- This sheet frames the battery opening in a rail cart's load deck.
- Datum: cart centre; x along travel, y along the deck.
- Battery bay below: clear from x = -455 to 455 and y = 270 to 1,170, bordered by steel flanges with level tops.
- A removable hatch rests on those flanges. Its bars and seal take the first 26 mm outside the bay's edge.
- The joint between the opening's edge and the flanges may be up to 10.5 mm wide, and must stay clear of the seal.
- Neighbouring deck sheets are 15 thick and 1,800 wide, with straight edges at y = 0 and y = 1,210, which it meets flush.
- One foot of 61 kN on 200 x 200 may stand beside the opening.
- Cutting table 2,500 x 1,250; 60 sheets a year.

The ledge round the bay has to hold three things side by side: the hatch's bars, its seal and the weld. Bars and seal end at 26 mm and the fillet needs 10.5, so 40 mm leaves 3.5 mm between them. That makes the opening 990 x 980.

Its far edge then falls at y = 1,210, exactly on the seam with the next sheet. The piece is therefore a U, and the neighbour's straight edge closes the fourth side. No thin strip is left to warp in cutting. The two legs are 405 wide and the bridge at y = 0 is 230.

S235 at 15 mm keeps the top flush with the adjoining sheets. Plasma cuts the 1,800 x 1,210 outline in one setting on the table.

CAD program (FreeCAD, mm):

```python
"""Deck surround. The origin is the middle of the 1,800 x 1,210 outline, on the top face; it lies at y = 605 from the cart's centre."""

import FreeCAD as App
import Part
from FreeCAD import Vector

DECK_W = 1800
DECK_T = 15
GIRDER_X = 595
GIRDER_W = 280
BAY_X = GIRDER_X - GIRDER_W / 2
ROW_PITCH = 480
CROSS_W = 60
ROWS = [k * ROW_PITCH / 2 for k in (-5, -3, -1, 1, 3, 5)]
BAY_Y = ROWS[4]
LEDGE = 40
OPENING_W, OPENING_L = 2 * (BAY_X + LEDGE), 2 * ROW_PITCH - CROSS_W + 2 * LEDGE
SEAM_Y = BAY_Y + OPENING_L / 2


def make_deck_surround():
    deck = Part.makeBox(DECK_W, SEAM_Y, DECK_T, Vector(-DECK_W / 2, -SEAM_Y / 2, -DECK_T))
    opening_y = BAY_Y - SEAM_Y / 2 - OPENING_L / 2
    opening = Part.makeBox(OPENING_W, OPENING_L, DECK_T, Vector(-OPENING_W / 2, opening_y, -DECK_T))  # battery opening
    return deck.cut(opening)


result = make_deck_surround()
Part.show(result)
```
